People must be kept away from the turning input shaft of a tiller and the 152 mm slip clutch that slides onto it. The cover stands on a flat base plate across the shaft; the shaft's tip is 88 mm in front of that plate. The plate's outline is half an octagon with flats 97 mm from the shaft axis, and straight sides down to 60 mm below it. The cover must close the top and both sides and reach well past the shaft's tip; the machine's deck lies underneath, 90 mm below the shaft axis at its nearest, but from 40 mm in front of the plate it dips to 136 mm below the axis, and the driveline comes in from the front. It meets mud, rain and knocks, but no working load. The shop has no press dies, and 400 are needed a year.

A round cover would need rolling. Half an octagon takes four 45° folds on a press brake and matches the plate's edge, so I fold it from one piece of 2 mm mild steel with 3 mm inside radii. The two side skirts are folded first, then the top. It is welded to the plate and painted.

The inside flats stand 95 mm from the axis, 19 mm clear of a 152 mm clutch. The hood is 145 mm long, so it reaches 57 mm past the shaft's tip. The skirts run down to 80 mm below the axis, 4 mm lower than the clutch and 10 mm clear of the deck near the plate; the underside stays open above the deck. Skirts of 60 mm, level with the base plate's sides, would leave the clutch's lowest 16 mm bare, and a hand could touch it as it turns. The lower front corners stay square, because a 45 mm cut there would bare up to 41 mm of a clutch that reaches the hood's front edge.

Two gaps remain that the hood can't close alone. Over the deck's dip there are 56 mm under the skirts, enough for a hand. I ask the deck's designer to weld an upright plate to the deck below each skirt, 46 mm high, to fill the dip up to 90 mm below the axis, from its start 40 mm in front of the base plate to the hood's front edge. Under the base plate, which ends 60 mm below the axis, there are 30 mm, and fingers can reach the clutch from behind. I ask that plate's designer to run it down to 80 mm too, level with the skirts. Then 10 mm is left above the deck and the upright plates, too little for a hand. Without both changes the turning clutch can still be touched, so the hood must not go into use before they are made.

CAD program (CadQuery, mm):

```python
"""Guard hood.

Up is +X. The base plate is at Y = 0 and the hood's front at Y = -145; the shaft axis lies at X = 80, Z = -95.
"""

from math import radians, tan
import cadquery as cq

BEND = 1.5  # inside radius over thickness
GUARD_R = 96
GUARD_SKIRT = 80  # 4 lower than the slip clutch
GUARD_L = 145
GUARD_T = 2


def guard_path(r):
    """Half an octagon on two skirts, about the input shaft."""
    corner = r * tan(radians(22.5))
    return [(-r, -GUARD_SKIRT), (-r, corner), (-corner, r), (corner, r), (r, corner), (r, -GUARD_SKIRT)]


t = GUARD_T
r = BEND * t

# the input shaft runs along Y, the skirts open towards -X
section = cq.Plane(origin=(GUARD_SKIRT, 0, t / 2 - GUARD_R), xDir=(0, 0, -1), normal=(0, -1, 0))


def prism(radius, bend):
    """The filled hood out to radius, its corners rounded by bend."""
    return (
        cq.Workplane(section)
        .polyline(guard_path(radius))
        .close()
        .extrude(GUARD_L)
        .edges("|Y and (not <X)")
        .fillet(bend)
    )


result = prism(GUARD_R + t / 2, r + t).cut(prism(GUARD_R - t / 2, r))
```
